The robot's tool drive has to cross its tilting joint along the tilt axis itself, through the middle of that joint's gearbox. Design the shaft that does it.

Zero is the point where the wrist's axes meet, and minus is the belt side. A belt pulley sits at −136 to −122 mm. A ball bearing, 12 × 28 × 8 mm, lies at −121 to −113 inside the gearbox's hollow input, whose bore is 28 mm. A lip seal for a 16 mm track follows at −110 to −103. Past the gearbox, a mitre gear with its shim fills 14 to 32 mm. A second bearing of the same size ends the row at 32 to 40. Pulley and gear have 12 mm bores and 4 mm keyways.

The load is 4 N m at 4,500 rpm, while the hollow input turns at its own speed. The mitre gear runs in oil, and the belt must stay dry. 800 a year.

The bearings stand 153 mm apart, and the mitre gear at one end must not wander. So the long part between them is 18 mm thick. That still leaves 5 mm all round in the 28 mm bore, which turns at another speed.

Both ends drop to 12 mm for the bought parts. The shoulder at −113 mm meets the first bearing, and the one at 14 mm holds the gear against its shim. At 4 N m the 12 mm ends see only about 12 MPa in torsion.

Next to the first bearing is a 15.92 mm seal track. I make it 26 mm long and harden and grind all of it. A 19° cone on the pulley's side leads the lip on.

Two keyseats drive pulley and gear, and a circlip groove lies just outside the pulley.

C45 suits local induction hardening and leaves the rest easy to cut. The whole shaft is 178.5 mm long, turned from 18 mm bar, with its seats ground.

The model, in CadQuery:

```python
"""Axis shaft. z = 0 is its pulley end, 138.5 mm on the belt side of the point where the wrist's axes meet; z runs toward the mitre gear."""

import math
import cadquery as cq

LEAD = 0.5  # lead-in chamfer of seats, spigots and shaft ends
SNUG = 0.01
RAMP, RAMP_ANGLE = 0.9, 20  # the cone that leads a lip onto a track of diameter 16, a side
SHAFT = 12
JOURNAL = SHAFT + SNUG
TRACK = 15.92
TRACK_LONG = 26
KEY_LONG, KEY_WIDTH, KEYSEAT = 12, 4, 2.5  # DIN 6885 A: depth in the shaft
CIRCLIP_GROOVE = (11.5, 1.1)
CIRCLIP_END = 2.5
KEYS = (CIRCLIP_END + 7, CIRCLIP_END + 159)  # middles along the shaft

track_start = CIRCLIP_END + 23
body_start = track_start + TRACK_LONG
body_end = track_start + 123
journal_start = body_end + 4
length = journal_start + 26
rise = RAMP + (TRACK - 16) / 2
run = round(RAMP / math.tan(math.radians(RAMP_ANGLE)), 1)

# half section (radius, z)
profile = [
    (0, 0),
    (JOURNAL / 2 - LEAD, 0),
    (JOURNAL / 2, LEAD),
    (JOURNAL / 2, CIRCLIP_END - CIRCLIP_GROOVE[1]),
    (CIRCLIP_GROOVE[0] / 2, CIRCLIP_END - CIRCLIP_GROOVE[1]),
    (CIRCLIP_GROOVE[0] / 2, CIRCLIP_END),
    (JOURNAL / 2, CIRCLIP_END),
    (JOURNAL / 2, track_start),
    (TRACK / 2 - rise, track_start),
    (TRACK / 2, track_start + run),
    (TRACK / 2, body_start),
    (9 - LEAD, body_start),
    (9, body_start + LEAD),
    (9, body_end - LEAD),
    (9 - LEAD, body_end),
    (8, body_end),
    (8, journal_start - LEAD),
    (8 - LEAD, journal_start),
    (JOURNAL / 2, journal_start),
    (JOURNAL / 2, length - LEAD),
    (JOURNAL / 2 - LEAD, length),
    (0, length),
]

shaft = (
    cq.Workplane("XZ")
    .polyline(profile)
    .close()
    .revolve(360, (0, 0), (0, 1))
    .rotate((0, 0, 0), (0, 0, 1), 180)
)

keyways = (
    cq.Workplane("YZ", origin=(SHAFT / 2 - KEYSEAT, 0, 0))
    .pushPoints([(0, z) for z in KEYS])
    .slot2D(KEY_LONG, KEY_WIDTH, 90)
    .extrude(KEY_WIDTH)
)

result = shaft.cut(keyways)
```
